- Purpose: tie two upright pedestal plates together at the back, under the drum of a welding positioner.
- The plates stand 100 mm apart, and their rear edges are at y = −128 (y forward from the foot's middle).
- It stands on the pedestal's flange, z = 0.
- Above it hangs a drum of 460 mm outside diameter, whose axis leans 45 degrees. At y = −128 its wall is 26.7 mm above the flange in the middle and 34.5 mm at the two plates.
- A cable opening in the flange starts at y = −112, so the web must stay behind it.
- Work hung to one side makes 650 N m across the pair, whose middles are 120 mm apart.
- Joined for good on all four edges. Indoors, painted with the pedestal.
- Quantity: 120 a year.

The sideways moment pushes one upright down and lifts the other by 650/0.12 = 5.4 kN. The web resists that as shear between them. At its lowest it is 26.6 mm high, so 8 mm of S355 gives 213 mm² and 25 MPa. It takes up half of the 16 mm behind the cable opening.

The web is laser-cut flat. Its upper edge is a single arc through three points, 0.1 mm under the drum's wall at the middle and at both ends, which is close enough for a weld.

I leave that edge square. The drum's wall passes it at 45 degrees, so the square edge forms a weld groove by itself and no bevel has to be ground.

The model, in CadQuery:

```python
"""Rear web, drawn lying flat: x runs across, y up from the flange, and z forward from the uprights' rear edges (the brief's y = -128)."""

from math import radians, sqrt, tan
import cadquery as cq

LEAN = 45  # axis 1, from upright toward the faceplate
TABLE_Y, TABLE_TOP = 250, 710  # axis 2, from the foot's middle; the faceplate's height
CROSSING = 138  # the axes meet this far above the faceplate
DRUM_SETBACK = 570  # from the crossing to the drum's upper edge
WELD_GAP = 0.1  # where one plate stands inside another
HOOD_TOP = 98
FLANGE_T = 20
FLANGE_TOP = HOOD_TOP + FLANGE_T
CHEEK_GAP = 100
CHEEK_REAR = -128
REAR_WEB_T = 8
DRUM_D = 460
DRUM = cq.Location((0, TABLE_Y, TABLE_TOP + CROSSING), (1, 0, 0), -LEAN) * cq.Location((0, 0, -DRUM_SETBACK))


def at(frame, x=0, y=0, z=0):
    return (frame * cq.Location((x, y, z))).toTuple()[0]


def side_view(y, z):
    """A point of the drum's frame, as the product's y and z."""
    return at(DRUM, 0, y, z)[1:]


def under_drum(x, y):
    """How far the drum's wall lies above the flange."""
    wall_y, wall_z = side_view(sqrt((DRUM_D / 2) ** 2 - x**2), 0)
    return wall_z + (y - wall_y) / tan(radians(LEAN)) - FLANGE_TOP


y = CHEEK_REAR
t = REAR_WEB_T

half = CHEEK_GAP / 2
top = [(x, under_drum(x, y) - WELD_GAP) for x in (half, 0, -half)]
web = (
    cq.Workplane("XY")
    .moveTo(*top[2])
    .lineTo(-half, 0)
    .lineTo(half, 0)
    .lineTo(*top[0])
    .threePointArc(top[1], top[2])
    .close()
    .extrude(t)
)

result = web
```
